Design the lower housing of a 10 kg bench thermal cycler. It carries everything, surrounds mains wiring, so must not feed a fire, and is wiped with ethanol. Heights are from the bench, x from the middle plane, y forward from the rear line.

- Feet hold the floor at 11; the rear two reach up to 20 at the sides, from x 139 outward, y 0 to 95.
- Steel chassis: underside at 22; 4.2 mm screws at x ±106, y 80 and 285; plain rests at ±106, y 18 and 356.
- Top housing: four 4.2 mm screws from below at x ±131, y 120 and 315; its 8.4 mm bosses end at 166. Its edge meets this housing at height 122, slopes from y 360 down to 97 at y 405, stays level to y 445 and then falls at 30° to the front.
- Rear panel: face at y 10, visible over 250 mm, height 26 to 86. Above it, air leaves over a sill 92.5 high, 233 wide.
- Front: two air passages, x 32 to 141 each side, height 37 to 79, lined by glued-in intakes with 2 mm walls. The right intake, seen from the front, also holds a USB socket, 14.6 wide and 7 high, centred at x 135, height 89.
- Side trims: four 6 mm bosses each, y 50, 170 and 285 at height 115, y 350 at 70.

3,000 a year.

The housing needs many bosses and openings in one flame-retardant piece, and 3,000 a year pays for a mould, so I take PC-ABS V0 with 3 mm walls. The mould opens vertically. Slides form the front passages, the USB opening, the rear window and the 6.3 mm holes for the trims' bosses.

The top housing's screws sit far above the floor, so four pillars rise to 166 mm. Solid, they would be at least 16.5 mm thick and sink badly. I core them from below, which leaves 2.5 mm walls and a 3 mm cap with a 4.6 mm hole; the screw goes up through the core. A 3 mm high ring on each cap locates the 8.4 mm boss above it.

The chassis stands on four bosses with 3.3 mm holes for thread-forming screws, and on four plain rests. A frame around the rear window comes up to the panel's face at y 10; its draft leaves a gap of 0.1 mm at the window's lower edge and 0.7 mm at the upper. The rear wall is cut down to 92 mm for the air outlet. The rear corners are recessed 9 mm to take the feet.

CAD program (FreeCAD, mm):

```python
"""Tub. Seen from the front, x points right. Here y points to the rear, with the rear line at 230:
the brief's y is 230 minus this one."""

import FreeCAD as App
import Part
from FreeCAD import Vector
import math

SIDES, FAR = (1, -1), 320


def pairs(x, *ys):
    """Places on both sides of the middle plane."""
    return [(s * x, y) for y in ys for s in SIDES]


def slope(degrees):
    return math.tan(math.radians(degrees))


WALL = 3
HALF = 159
REAR = 230
FLOOR = 11
SEAM = 122
CHIN_TOP = Vector(0, -224, 89)
CHIN_RAKE = 38
CHIN_VEE = 7.5
SEAM_LINE = [(-FAR, 37), (-215, 97), (-175, 97), (-130, SEAM), (FAR, SEAM)]
FRONT_USB = (135, -211.5, 89)
SHELL_SCREWS, PILLAR_TOP = pairs(131, -85, 110), 166
BAND_SCREWS = [(155.3, y, 115) for y in (-55, 60, 180)] + [(151.2, -120, 70)]
WINDOW_HALF, WINDOW_Z, PANEL_Y = 125, (26, 86), 220
CHASSIS_Z = 22
CHASSIS_SCREWS, CHASSIS_RESTS = pairs(106, -55, 150), pairs(106, -126, 212)
BAY_HALF = 116.5
BAY_FRONT = -28
SILL_Z = 92.5


def rounded(corners, r):
    """A closed wire around the corners, each rounded with radius r."""
    bends = []
    for i, corner in enumerate(corners):
        back = (corners[i - 1] - corner).normalize()
        on = (corners[(i + 1) % len(corners)] - corner).normalize()
        half = back.getAngle(on) / 2
        reach = r / math.tan(half)
        middle = (back + on).normalize() * (r / math.sin(half) - r)
        bends.append((corner + back * reach, corner + middle, corner + on * reach))
    edges = []
    for i, bend in enumerate(bends):
        edges.append(Part.LineSegment(bends[i - 1][2], bend[0]).toShape())
        edges.append(Part.Arc(*bend).toShape())
    return Part.Wire(edges)


def prism(start, end, corners):
    """A list of corners (y, z), extruded along X."""
    points = [Vector(start, y, z) for y, z in corners]
    return Part.Face(Part.makePolygon(points + points[:1])).extrude(Vector(end - start, 0, 0))


def pad(size, z0, z1, at, draft, axis="Z"):
    """A rectangle from z0 to z1, narrowing by its draft."""
    def ring(z, less):
        x, y = size[0] / 2 - less, size[1] / 2 - less
        corners = [(at[0] + i * x, at[1] + k * y)
                   for i, k in ((-1, -1), (1, -1), (1, 1), (-1, 1), (-1, -1))]
        return Part.makePolygon([Vector(u, z, v) if axis == "Y" else Vector(u, v, z) for u, v in corners])
    return Part.makeLoft([ring(z0, 0), ring(z1, abs(z1 - z0) * slope(draft))], True, True)


def pins(d, z0, z1, places, draft=0):
    """Round pins from z0 to z1, narrowing by their draft."""
    r, high = d / 2, abs(z1 - z0)
    way = Vector(0, 0, 1 if z1 > z0 else -1)
    if not draft:
        return [Part.makeCylinder(r, high, Vector(x, y, z0), way) for x, y in places]
    return [Part.makeCone(r, r - high * slope(draft), high, Vector(x, y, z0), way) for x, y in places]


def beside(line, z):
    """The area between a line and the height z."""
    return [*line, (line[-1][0], z), (line[0][0], z)]


def edge_at(shape, *point):
    return min(shape.Edges, key=lambda e: e.distToShape(Part.Vertex(*point))[0])


def mirrored(shape):
    return shape.mirror(Vector(0, 0, 0), Vector(1, 0, 0))


def before_chin(depth):
    """The space in front of the chin's plane, from a depth behind it."""
    normal = Vector(slope(CHIN_VEE), -1, -slope(CHIN_RAKE)).normalize()
    space = Part.makeBox(4 * FAR, 4 * FAR, 2 * FAR, Vector(-2 * FAR, -2 * FAR, 0))
    space.Placement = App.Placement(CHIN_TOP - normal * depth, App.Rotation(Vector(0, 0, 1), normal))
    return space


def tub_form(inset=0):
    low, rear = FLOOR + inset, REAR - inset
    start, end = Vector(143 - inset, -FAR, 0), Vector(HALF - inset, -FAR, SEAM + 2)
    flank = Part.Arc(start, Vector(154 - inset, -FAR, 60), end).toShape()
    rest = Part.makePolygon([end, Vector(0, -FAR, SEAM + 2), Vector(0, -FAR, 0), start])
    form = Part.Face(Part.Wire([flank, *rest.Edges])).extrude(Vector(0, 2 * FAR, 0))
    form = form.common(prism(0, FAR, [(-FAR, low), (rear - 2, low), (rear, SEAM + 3), (-FAR, SEAM + 3)]))
    form = form.cut(before_chin(inset))
    form = form.makeFillet(28 - inset, [edge_at(form, 70, -155, low)])
    form = form.makeFillet(9 - inset, [edge_at(form, 154, rear, 60)])
    form = form.makeFillet(4.5 - inset, [edge_at(form, 145, 0, low)])
    form = form.cut(pad((100 + 2 * inset, 200 + 2 * inset), 20 + inset, 0, (189, 235), draft=-1))  # seat of the foot
    return form.fuse(mirrored(form)).removeSplitter()


def tunnel(grow, depth):
    """The passage of the right intake, to a depth behind the chin."""
    def mouth(y, g):
        corners = [(32 - g, 37 - g), (132.5 + g, 39.5 - g), (141 + g, 79 + g), (32 - g, 73.5 + g)]
        return rounded([Vector(x, y, z) for x, z in corners], 3 + grow)
    passage = Part.makeLoft([mouth(-270, grow + 3), mouth(-100, grow)], True, True)
    return passage.common(before_chin(depth))


def front_openings():
    intake = tunnel(2.3, 8)
    usb = pad((15.4, 14), -190, -270, (FRONT_USB[0], FRONT_USB[2] - 3.2), draft=-1, axis="Y")
    return [intake, mirrored(intake), usb]


def rear_window():
    return pad((2 * WINDOW_HALF, WINDOW_Z[1] - WINDOW_Z[0]), PANEL_Y - 1, 270, (0, sum(WINDOW_Z) / 2), draft=-2, axis="Y")


def tub_wells():
    """What is cored from below: the screw pillars and the window's sill."""
    sill = pad((2 * WINDOW_HALF, 2.4), WINDOW_Z[0] - WALL, 0, (0, PANEL_Y + 3.8), draft=-1)
    return pins(11.5, PILLAR_TOP - WALL, 0, SHELL_SCREWS, -0.6) + [sill]


def bay_opening():
    return pad((2 * BAY_HALF - 0.6, FAR - 1.6), SILL_Z - 0.5, FAR, (0, BAY_FRONT + FAR / 2), draft=-0.55)


def band_holes():
    return [Part.makeCylinder(6.3 / 2, 200 - (x - 0.5), Vector(x - 0.5, y, z), Vector(1, 0, 0))
            for x, y, z in BAND_SCREWS]


tub = tub_form().cut(tub_form(WALL))
frame = pad((2 * WINDOW_HALF + 7, 7.5), FLOOR + 2, WINDOW_Z[1] + WALL, (0, PANEL_Y + 3.75), draft=0.55)  # window frame
# strip between the intakes
strip = tub_form(-1.4).cut(tub_form(1)).common(pad((25, 54), 100, 0, (0, -193.5), draft=0.6))
tub = tub.fuse([frame, strip]).removeSplitter()
tub = tub.cut(prism(-FAR, FAR, beside(SEAM_LINE, FAR)))
tub = tub.cut(bay_opening())

posts = pins(16.5, PILLAR_TOP, FLOOR + 1, SHELL_SCREWS, -0.6)
for x, y in SHELL_SCREWS:  # pilots for the top shell
    foot = Vector(x, y, PILLAR_TOP)
    posts.append(Part.makeCone(6.4, 6.3, 3, foot).cut(Part.makeCone(4.4, 4.9, 3, foot)))
posts += pins(8.4, CHASSIS_Z, FLOOR + 1, CHASSIS_SCREWS, -1)
posts += pins(3.5, CHASSIS_Z, FLOOR + 1, CHASSIS_RESTS, -1)
for x, y, z in BAND_SCREWS:
    for place in pairs(x + 0.9, y):
        posts.append(pad((2, 11), z - 11, z + 5.5, place, draft=0.55))
tub = tub.fuse(posts).removeSplitter()

holes = pins(4.6, PILLAR_TOP - 5, PILLAR_TOP, SHELL_SCREWS)
holes += pins(3.3, CHASSIS_Z, FLOOR + 2, CHASSIS_SCREWS, 0.5)
tub = tub.cut(holes)
for openings in (tub_wells(), front_openings(), [rear_window()], band_holes(), [mirrored(h) for h in band_holes()]):
    tub = tub.cut(openings)

result = tub.removeSplitter()
Part.show(result)
```
